- Closes the underside of a small servo and keeps what is inside from dropping out when a parcel falls.
- Datum: centre of the seam with the case above, x along the length. Depths are below the seam, in mm.
- The case above is 23.5 × 11.64, with locating lips 0.5 deep whose outer faces stand 1.0 in from the outline.
- Motor, 8 (along x) × 10, at x −5.7: ends at depth 5.3, with a 3.6 tail to 5.9.
- Circuit board, 9.4 wide from x −1.6 to 6.9, then 6.2 wide to 10.4: underside at 5.0, solder legs to 5.6.
- Potentiometer, 8.8 × 8.2, at x 5.9: underside 0.05 above the seam, must be held up.
- Lead: three 1.1 wires through the +x end, under a 4.0 wide tongue that ends at depth 3.1. Tugs must not reach the solder.
- Four screws 1.2 × 19, heads 1.9 across, at x ±10.45, y ±4.52. Tips may rise 12.7 above the seam.
- 100,000 yearly.

This is a tray with posts at its corners, injection moulded in PA6-GF30 and parted at its rim, so everything inside draws in one direction. Walls and floor are 0.95 mm. The 10 mm motor is wider than the room between the long walls, so these are hollowed where its round sides pass.

Ledges end 0.1 mm under the motor and under the board. They touch nothing in normal use, but catch both parts in a drop. Two taller ribs rise to the seam, 0.05 mm short of the potentiometer.

The notch for the lead is 4.1 mm wide, and its floor lies 4.0 mm below the seam. Under the tongue that leaves 0.9 mm, which squeezes the 1.1 mm wires.

The cover is 7.3 mm deep. Corner notches 0.5 mm deep seat the screw heads, so the tips rise 12.2 mm above the seam, inside the limit.

The model, in build123d:

```python
"""Bottom cover. z runs up from its underside, so the seam with the case above lies at z = 7.3."""

import math
from collections import namedtuple
from build123d import *

CASE_L = 23.5
CASE_W = 11.64
CORNER_R = 0.4
EDGE_R = 0.25
LOW_SEAM_Z = 7.3
CASE_DRAFT = 0.5
COVER_DRAFT = 1.0
TONGUE_W = 4.0
TONGUE_Z = 4.2
HEAD_NOTCH, HEAD_NOTCH_H = 2.35, 0.5
OUTPUT_X = 5.9
CENTRES = 6.0
PIN_X = OUTPUT_X - CENTRES
WALL = 0.95
CASE_FIT = 0.05  # a side, at lips and tongue
LEAD_IN = 0.3
INSIDE_R, FLOOR_R = 0.4, 0.25
DECK_UNDER_Z = 14.0
MOTOR_GAP = 0.04  # round the can
RIB_W = 0.8
LEDGE_L, LEDGE_REACH, LEDGE_GAP, BOARD_LEDGE_X = 0.8, 1.2, 0.1, 2.6  # keep motor and board from backing out
REST_X, REST_REACH = 7.5, 1.95  # ribs under the potentiometer
SCREW_INSET = 1.3
SCREW_HOLE_D = 1.3
SCREW_PLACES = [(sx * (CASE_L / 2 - SCREW_INSET), sy * (CASE_W / 2 - SCREW_INSET)) for sx in (-1, 1) for sy in (-1, 1)]
Teeth = namedtuple("Teeth", "module count shift thinning topping", defaults=[0])
SHIFT = 0.45
PINION_THINNING, WHEEL_THINNING, PINION_TOPPING = 0.015, 0.04, 0.035  # not used here: of the gear teeth, only module and counts matter, to place the motor
MOTOR_TEETH = Teeth(0.2, 9, SHIFT, PINION_THINNING, PINION_TOPPING)
FIRST_TEETH = Teeth(0.2, 47, -SHIFT, WHEEL_THINNING)
MOTOR_X = PIN_X - MOTOR_TEETH.module * (MOTOR_TEETH.count + FIRST_TEETH.count) / 2
MOTOR_D = 10.0
MOTOR_FLATS = 8.0
MOTOR_L = 12.0
MOTOR_TAIL_L = 0.6
BOARD_Z = 2.3
MOTOR_Z = DECK_UNDER_Z - MOTOR_L
LEAD_GAP = 0.9  # the tongue squeezes the insulation to this


def lean(height, angle):
    return height * math.tan(math.radians(angle))


def flatted(d, flats):
    """A circle with two flats, which face +x and -x."""
    with BuildSketch(mode=Mode.PRIVATE) as shape:
        Circle(d / 2)
        Rectangle(flats, 2 * d, mode=Mode.INTERSECT)
    return shape.sketch


def case_outline():
    with BuildSketch(mode=Mode.PRIVATE) as outline:
        RectangleRounded(CASE_L, CASE_W, CORNER_R)
    return outline.sketch


def case_room(side_wall=WALL, fit=0.0):
    """The inside of the case at a seam: a rectangle less the four screw posts, with its corners rounded."""
    inset = fit + INSIDE_R
    post = 4 * SCREW_INSET + 2 * inset
    with BuildSketch(mode=Mode.PRIVATE) as room:
        Rectangle(CASE_L - 2 * (WALL + inset), CASE_W - 2 * (side_wall + inset))
        with GridLocations(CASE_L, CASE_W, 2, 2):
            RectangleRounded(post, post, SCREW_INSET + inset, mode=Mode.SUBTRACT)
        offset(amount=INSIDE_R)
    return room.sketch


def drafted(sketch, z0, z1, angle):
    """The sketch, true to size at z0, drawn out to z1 with walls that lean in by the angle."""
    way = Vector(0, 0, math.copysign(1, z1 - z0))
    solids = []
    for face in sketch.faces():
        with BuildPart(mode=Mode.PRIVATE) as prism:
            extrude(Pos(0, 0, z0) * face, amount=abs(z1 - z0), dir=way)
            walls = [f for f in prism.faces() if abs(f.normal_at().Z) < 0.5]
            draft(walls, Plane((0, 0, z0), z_dir=way), angle)
        solids += prism.solids()
    return Part(solids)


def pocket(sketch, mouth_z, floor_z, angle):
    """What a core takes out of a moulding: drafted, and rounded at its floor."""
    with BuildPart(mode=Mode.PRIVATE) as core:
        add(drafted(sketch, mouth_z, floor_z, angle))
        fillet(core.faces().sort_by(Axis.Z, reverse=floor_z > mouth_z)[0].edges(), FLOOR_R)
    return core.part


def core_pin(d, z0, z1):
    """A round hole that has its diameter at z0 and narrows with the draft toward z1."""
    with BuildSketch(mode=Mode.PRIVATE) as mouth:
        Circle(d / 2)
    return drafted(mouth.sketch, z0, z1, CASE_DRAFT)


def motor_room(floor_z):
    """Eases the long walls where the round of the can passes them; widest at the lower seam."""
    with BuildSketch(mode=Mode.PRIVATE) as room:
        with Locations((MOTOR_X, 0)):
            add(flatted(MOTOR_D + 2 * (MOTOR_GAP + lean(abs(floor_z - LOW_SEAM_Z), CASE_DRAFT)), MOTOR_FLATS + 2 * MOTOR_GAP))
    return drafted(room.sketch, LOW_SEAM_Z, floor_z, CASE_DRAFT)


with BuildSketch() as rests:
    with Locations((REST_X, 0)), GridLocations(0, CASE_W - WALL - REST_REACH, 1, 2):
        Rectangle(RIB_W + 2 * lean(LOW_SEAM_Z - WALL, CASE_DRAFT), REST_REACH)
with BuildSketch() as notch:
    with Locations((CASE_L / 2, 0)):
        Rectangle(3 * WALL, TONGUE_W + 2 * CASE_FIT)
with BuildPart() as cover:
    add(drafted(case_outline(), LOW_SEAM_Z, 0, CASE_DRAFT))
    fillet(cover.faces().sort_by(Axis.Z)[0].edges(), EDGE_R)
    add(pocket(case_room(), LOW_SEAM_Z, WALL, CASE_DRAFT), mode=Mode.SUBTRACT)
    chamfer(cover.faces().sort_by(Axis.Z)[-1].inner_wires()[0].edges(), LEAD_IN)

    # Room for the motor, ledges under it and under the board, and two ribs that hold the potentiometer up
    add(motor_room(MOTOR_Z - MOTOR_TAIL_L), mode=Mode.SUBTRACT)
    for x, under_z in ((MOTOR_X, MOTOR_Z), (BOARD_LEDGE_X, BOARD_Z)):
        with BuildSketch(mode=Mode.PRIVATE) as ledges:
            with Locations((x, 0)), GridLocations(0, CASE_W - WALL - LEDGE_REACH, 1, 2):
                Rectangle(LEDGE_L, LEDGE_REACH)
        add(drafted(ledges.sketch, WALL, under_z - LEDGE_GAP, COVER_DRAFT))
    add(drafted(rests.sketch, WALL, LOW_SEAM_Z, CASE_DRAFT))

    # Notch for the lead and the tongue
    add(drafted(notch.sketch, LOW_SEAM_Z, TONGUE_Z - LEAD_GAP, CASE_DRAFT), mode=Mode.SUBTRACT)

    # Corner notches for the screw heads
    with BuildSketch():
        with GridLocations(CASE_L, CASE_W, 2, 2):
            RectangleRounded(2 * HEAD_NOTCH, 2 * HEAD_NOTCH, HEAD_NOTCH - SCREW_INSET)
    extrude(amount=HEAD_NOTCH_H, mode=Mode.SUBTRACT)
    with Locations(*SCREW_PLACES):
        add(core_pin(SCREW_HOLE_D + 2 * lean(LOW_SEAM_Z, CASE_DRAFT), LOW_SEAM_Z, 0), mode=Mode.SUBTRACT)

result = cover.part
```
